Two screw drives in each machine, so 400 drives a year, need their pair of angular contact bearings (26 mm outside, 8 mm wide each) clamped in a housing bore 16 mm deep. Measured from the bearing axis, the housing has four M4 threads on a 36 mm circle, a rotating spacer of 14.5 mm passes through the middle, and a lock nut 19 mm across turns from 5 mm above the bearings; the walls of a motor bridge stand 55 mm apart around it. The screw pushes up against the part with 840 N in work and up to 1,690 N at a stall.

A round disc with one bore is lathe work: 6061-T6 bar, 46 mm in diameter and 5 mm thick, with the four screw holes drilled in a jig. It clears the bridge by 4.5 mm a side.

The bearings end flush with the housing. A flat cap could then touch the housing first and leave them loose, so a land 25.8 mm across stands 0.3 mm proud. It bears on the outer ring alone and keeps the rest of the cap off the housing, so all the screw force goes into the bearings.

The 21 mm bore clears the inner ring, the spacer and the lock nut.

At a stall each M4 screw takes 423 N. The force acts about 6.3 mm inside the screw circle and tilts the 4.7 mm disc into a shallow cone; that stresses it most round the bore, to roughly 56 MPa.

Tightening can bend it far more, as the land holds the rim off the housing. At the usual 2.8 N m an M4 screw pulls with about 3,500 N, and four of them would take the disc to some 460 MPa, past the 276 MPa at which 6061-T6 yields. So the screws must be tightened to 0.6 N m only, with medium thread locker. Each then pulls with about 750 N, still well over the 423 N of a stall, and the disc sees roughly 100 MPa, or 155 MPa with the whole stall force added.

CAD program (CadQuery, mm):

```python
"""Bearing cap."""

import math
import cadquery as cq


def ring(diameter, angles, centre=(0, 0)):
    return [(centre[0] + diameter / 2 * math.cos(math.radians(a)), centre[1] + diameter / 2 * math.sin(math.radians(a))) for a in angles]


CLEARANCE = {2.5: 2.9, 3: 3.4, 4: 4.5, 5: 5.5, 6: 6.6}
LEAD_IN = 0.5
CORNERS = (45, 135, 225, 315)
BEARING_RELIEF_D = 21
CAP_D, CAP_T, CAP_PCD, CAP_LAND_D, CAP_LAND = 46, 5, 36, 25.8, 0.3


cap = (
    cq.Workplane("XY")
    .circle(CAP_LAND_D / 2)
    .extrude(CAP_LAND)  # only this land bears, on the outer ring
    .faces(">Z")
    .workplane()
    .circle(CAP_D / 2)
    .extrude(CAP_T - CAP_LAND)
    .faces(">Z")
    .edges()
    .chamfer(LEAD_IN)
    .faces(">Z")
    .workplane()
    .hole(BEARING_RELIEF_D)
    .pushPoints(ring(CAP_PCD, CORNERS))
    .hole(CLEARANCE[4])
)

result = cap
```
